Seen from above, a walking wooden toy should be a scorpion with claws and spread limbs. This piece is that scorpion's flat body, and lies on the battery case, which has a lid of its own. Datum: centre of the case, x toward the tail.

- The case is 58 mm square. Two M2.5 screws at x ±24, y 0 clamp the piece to it.
- An upright tail of 4 mm sheet slides on from behind. It has a fork with a 2.3 mm gap whose bottom comes to x 57.5; its lower cheek reaches forward to x 45.5.
- Two eyes of 14 mm diameter are glued on at x -50.5, y -11.25 and 10.25.
- Room: x from -125 to 70, and 225 mm in width.
- The toy weighs up to 170 g, with its centre of mass at x -4.5, and is lifted by its tail.
- Children handle it, so no sharp points.
- 2,000 a year, indoors.

The tail's fork takes 2.3 mm, so the plate is 2 mm plywood. A laser cuts the freehand outline, 174 x 200 mm, at no extra effort for its uneven left and right. Varnish protects it from hands; the seats of eyes and tail must stay bare for glue.

A slot 4.3 mm wide and 5 mm long lets the tail in to x 57.5. Two 2.9 mm holes pass the screws. A further 2.2 mm hole lies beside the tail.

Lifted level by the tail, the plate bends most at the cheek's tip: 1.67 N x 50 mm = 84 N mm. It is about 23 mm wide there, so the stress is 5 MPa.

Pointed corners are rounded to 0.6 mm. The limbs are the weak spot. The narrowest is 5.3 mm wide, 34 mm from its tip, and about 4 N across its tip would break it at 40 MPa. The longest is weaker still: its root is 9.7 mm wide and 76 mm from the tip, so 3.4 N would break it.

The model, in build123d:

```python
"""Body plate."""

import math
from build123d import *

PLAY = 0.3  # in glued slots and loose seats
POST_X = 24  # the two body screws
POST_HOLE_D = 2.9  # clearance for M2.5
BODY_T = 2
RUMP_X = 62.5
TAIL_T, TAIL_SLOT_L = 4, 5
RUMP_HOLE, RUMP_HOLE_D = (50, 6), 2.2
TIP_ANGLE, TIP_R = 100, 0.6  # points sharper than this are blunted for a child's hand
LEFT_FLANK = [(RUMP_X, -10), ((46.5, -12), (26, -16.5)), ((16.5, -20.5), (5.5, -23))]
LEFT_LIMBS = [
    (36, -37), (38.5, -86), ((36.5, -91.5), (32.5, -94.5)), ((30.5, -90), (29.5, -83)), (26.5, -40.5), (-1.5, -30),
    (20.5, -46), (22.5, -90.5), ((21, -93), (18.5, -94.5)), ((16.5, -91), (15.5, -85)), (12, -49.5), (-14, -31.5),
    (-5.5, -42.5), (-3, -83), ((-4.5, -86), (-7.5, -88)), ((-8.5, -85.5), (-9, -82)), (-12, -44), (-27.5, -31),
]
LEFT_CLAW = [
    (-30, -38.5), (-38.5, -53.5), ((-49, -59.5), (-61, -63)), (-82, -64.5), ((-90, -62.5), (-97.5, -58.5)),
    ((-106, -47.5), (-111.5, -34)), (-95, -38.5), (-111.5, -25),
    ((-97, -22.5), (-83, -29)), (-67, -45.5), (-49.5, -42.5), (-47.5, -27),
]
HEAD = [((-58.5, -17), (-65.5, -4.5)), (-52.5, -3.5), (-52.5, 2.5), (-65.5, 3.5), ((-61.5, 14.5), (-52.5, 22.5))]
RIGHT_CLAW = [
    (-58.5, 28.5), ((-62.5, 36), (-65.5, 43.5)), (-78, 40), (-78, 32), ((-85, 19.5), (-96, 12)), (-94, 24.5), (-109.5, 13),
    ((-108, 30.5), (-100.5, 46.5)), (-90, 55.5), ((-74, 61), (-57.5, 61)), (-41, 45), ((-35.5, 37.5), (-31.5, 30)),
]
RIGHT_LIMBS = [
    (-23, 45), (-24.5, 63), (-27.5, 81), ((-23.5, 80.5), (-20.5, 76)), ((-17.5, 62), (-16.5, 49)), (-21, 31.5),
    (-2, 55.5), (-6, 87), ((-6, 91.5), (-5, 95)), ((-1, 92.5), (1.5, 87.5)), (6.5, 56), (-8, 32.5),
    (17.5, 54), (18, 99), ((18.5, 103), (20, 105.5)), ((24, 102), (26, 94)), (26.5, 85), (26.5, 51), (0, 27),
]
RIGHT_FLANK = [(6.5, 26.5), ((23.5, 20), (39.5, 12.5)), (49.5, 10.5), (RUMP_X, 10.5)]
BODY_OUTLINE = LEFT_FLANK + LEFT_LIMBS + LEFT_CLAW + HEAD + RIGHT_CLAW + RIGHT_LIMBS + RIGHT_FLANK
POSTS = [(-POST_X, 0), (POST_X, 0)]


def profile(outline):
    """The face inside an outline of lines and arcs."""
    with BuildSketch() as face:
        with BuildLine():
            here = outline[0]
            for step in outline[1:] + outline[:1]:
                if isinstance(step[0], tuple):
                    ThreePointArc(here, *step)
                    here = step[1]
                else:
                    Line(here, step)
                    here = step
        make_face()
    return face.sketch


def tips(face):
    """The corners that fill less than TIP_ANGLE of a small circle round them."""
    with BuildSketch(mode=Mode.PRIVATE) as disc:
        Circle(1)
    return [v for v in face.vertices() if (face & disc.sketch.moved(Pos(v))).area < math.radians(TIP_ANGLE) / 2]


with BuildPart() as plate:
    with BuildSketch():
        animal = add(profile(BODY_OUTLINE))
        fillet(tips(animal), TIP_R)
        with Locations((RUMP_X, 0)):
            Rectangle(2 * TAIL_SLOT_L, TAIL_T + PLAY, mode=Mode.SUBTRACT)
        with Locations(*POSTS):
            Circle(POST_HOLE_D / 2, mode=Mode.SUBTRACT)
        with Locations(RUMP_HOLE):
            Circle(RUMP_HOLE_D / 2, mode=Mode.SUBTRACT)
    extrude(amount=BODY_T, dir=(0, 0, 1))

result = plate.part
```
